At the tip of each stabiliser leg on a glass lifter, a plastic roller must turn freely about the leg's own axis, yet stay on when the leg is knocked. The roller is acetal, 85 mm across and 36 mm wide, with a 20 mm bore. The leg ends in a flat plate 12 mm thick, 40 mm square, with an M12 thread in its centre. Design what the roller runs on. It carries 1.5 kN across the axis at walking pace at most, on dusty indoor floors, and 300 are needed a year. With the leg swung out, the roller hangs about 11 mm clear of a level floor and touches it only when the lifter tips.

A screw alone would either pinch the roller or work loose, so I put a flanged sleeve between them. The M12 screw clamps the sleeve hard against the leg's plate, and the roller turns on the sleeve.

The journal is 19.8 mm in diameter, 0.2 mm under the roller's bore, because plastic swells and dust gets in. It is 37 mm long for a 36 mm roller, which leaves 1 mm of end play as long as the screw does not crush the sleeve. A flange 28 mm across and 3 mm thick keeps the roller on. The bore is 13 mm.

That leaves a wall of π/4 × (19.8² − 13²) = 175 mm², which in S235 yields at 175 × 235 = 41 kN. A 12.9 screw at its full torque pulls about 70 kN and would crush it, so tighten the screw to 50 N m, with threadlocker. That gives 50 / (0.2 × 0.012) = 21 kN, or 120 MPa in the wall, and at a friction of 0.15 only 10 kN is needed to hold the 1.5 kN.

Pressure is only 1,500 / (20 × 36) = 2.1 MPa, so plain S235 will do, zinc plated against rust. It is turned from bar in one chucking, with the ends chamfered 0.5 mm so that the roller slides on.

At a walk of 1.4 m/s the roller slides on the journal at 1.4 × 19.8 / 85 = 0.33 m/s. Under full load that is 2.1 × 0.33 = 0.7 MPa·m/s, about seven times what dry acetal stands for long, so the lifter must not be driven along leaning on a roller. Touches of a few seconds do no harm: friction of 0.3 makes 0.3 × 1,500 × 0.33 = 150 W, which warms the 120 g of sleeve and screw by about 3 K a second.

The part in CadQuery (millimetres):

```python
"""Roller sleeve."""

import cadquery as cq

CLEAR = {3: 3.4, 4: 4.5, 5: 5.5, 6: 6.6, 8: 9, 10: 11, 12: 13}
LEAD = 0.5
ROLLER_W = 36
ROLLER_BORE = 20

flange = (
    cq.Workplane("XY", origin=(0, 0, ROLLER_W + 1))
    .circle(28 / 2)
    .extrude(3)
    .edges("%CIRCLE")
    .chamfer(LEAD)
)

result = (
    cq.Workplane("XY")
    .circle((ROLLER_BORE - 0.2) / 2)
    .extrude(ROLLER_W + 1)
    .faces("<Z")
    .chamfer(LEAD)
    .union(flange)
    .faces(">Z")
    .workplane(origin=(0, 0, 0))
    .hole(CLEAR[12])
    .edges("%CIRCLE")
    .edges(cq.selectors.RadiusNthSelector(0))
    .chamfer(LEAD)
)
```
